- In the base of a robot arm a cable tube passes through a hollow motor and turns up to 170° each way. This part holds the plastic bush that guides the tube's free end.
- Bush: outside 25.04 mm, pressed in, with a flange 31 mm across that rests on the part.
- Support: three metal posts, 6 mm across, on a 48 mm circle, with M3 screws passing through them.
- An encoder board lies 1 mm above the posts' ends. Its socket, about 6 x 7 mm, hangs 3 mm below the board, 24 mm from the axis and midway between two posts. A plug must reach it.
- Load: a few newtons of cable drag.
- Dry and enclosed, near a warm motor. Ten needed each year.

The socket hangs through the very plane in which this part lies, so a full disc would block the plug. I use a hub with three arms and leave the space between them open.

The hub is 32 mm across, just over the bush's flange, round a 25 mm hole that is bored to size after laser cutting. The bush is 0.04 mm larger and holds by its press fit. That leaves a ring 3.5 mm wide. From the hub's edge to the socket there are 5 mm.

Each arm is 7.8 mm wide, so it covers a 6 mm post, and has a 3.4 mm hole for the M3 screw. The screws that hold the encoder also hold this part.

Laser-cut 1.9 mm stainless sheet is stiff enough for cable drag over so short an arm. It needs no coating, which would upset the bush's fit.

The model, in build123d:

```python
"""Shoulder tube steady. Carries the bush in which the free end of a cable tube turns.

z = 0 is the flange face of the gear unit above the motor. The posts end at z = -85.6, where this part's upper face lies."""

import math
from types import SimpleNamespace as Sizes
from build123d import *

CUT = Mode.SUBTRACT
CLEAR = {2: 2.4, 3: 3.4, 4: 4.5, 5: 5.5, 6: 6.6, 8: 9}
UNIT_25 = Sizes(od=115, flange=9, pcd=102, n=12, screw=4, body=90, depth=27.5, top=17, out_z=21, out_d=76, out_pcd=57, out_n=12, out_m=4,
                bore=29, shaft=35, tip=22, in_end=-33.5, in_d=42, in_pcd=35.5)
WAVE_ROOM = 1.5
FLAT = 0.5
LUG_AT = 155
TIE_AT = 200
BOARD_T, READER_GAP = 1.6, 6
STEADY_GAP, STEADY_T, BUSH = 1, 1.9, Sizes(wall=3, flange=3, length=5, play=0.2, end_play=1.5, lip=0.2, flare=3.5)


def hollow_drive(unit, **sizes):
    """A frameless motor, bearing, brake and encoder stacked behind a hollow unit, with their heights."""
    d = Sizes(unit=unit, **sizes)
    d.stack_top = min(unit.in_end - 1, -unit.depth - 1.5 - d.coil)
    d.stack_end = d.stack_top - d.stack
    d.floor = min(d.stack_end - d.coil, d.hub_end - 3) - 1.5
    d.rear = d.floor - WAVE_ROOM - d.bearing[2]
    d.bearing_z = d.rear + d.wave_h
    d.flats, d.flats_end = d.bearing[0] - 2 * FLAT, d.bearing_z + 0.3
    d.brake_end = d.rear - d.brake_l
    d.reader_end = d.brake_end - READER_GAP - BOARD_T
    d.post_end = d.reader_end - STEADY_GAP
    d.shaft_end = d.brake_end - 5.5
    return d


LARGE = hollow_drive(UNIT_25, motor=85, stack=13, coil=5.5, rim=2.2, gap=63, rotor=51, collar=54, hub_end=-49.5, can=95, can_flange=3, lead_r=37, lead=6, pigtail=0,
                     bearing=(25, 37, 7), hole=20.5, brake=56, brake_l=14, brake_pcd=48, brake_m=3, tube=19.05, tube_wall=0.9,
                     wave=(36.6, 30.6, 0.4), wave_h=1.5, lug_r=38.5, lug_m=4, taps=(LUG_AT, TIE_AT))


def polar(r, angle):
    return r * math.cos(math.radians(angle)), r * math.sin(math.radians(angle))


def bolt_circle(pcd, n, start=0):
    return [polar(pcd / 2, start + 360 * k / n) for k in range(n)]


def spider(d, hub, hole):
    """Three arms that sit on the encoder's posts."""
    with BuildPart() as plate:
        with BuildSketch(Plane.XY.offset(d.post_end)):
            Circle(hub / 2)
            with PolarLocations(d.brake_pcd / 4, 3):
                SlotCenterToCenter(d.brake_pcd / 2, 2.6 * d.brake_m)
            Circle(hole / 2, mode=CUT)
            with Locations(*bolt_circle(d.brake_pcd, 3)):
                Circle(CLEAR[d.brake_m] / 2, mode=CUT)
        extrude(amount=-STEADY_T)
    return plate.part


def bush_seat(d):
    return round(d.tube + 2 * BUSH.wall)


d = LARGE

result = spider(d, bush_seat(d) + 2 * BUSH.flange + 1, bush_seat(d))
```
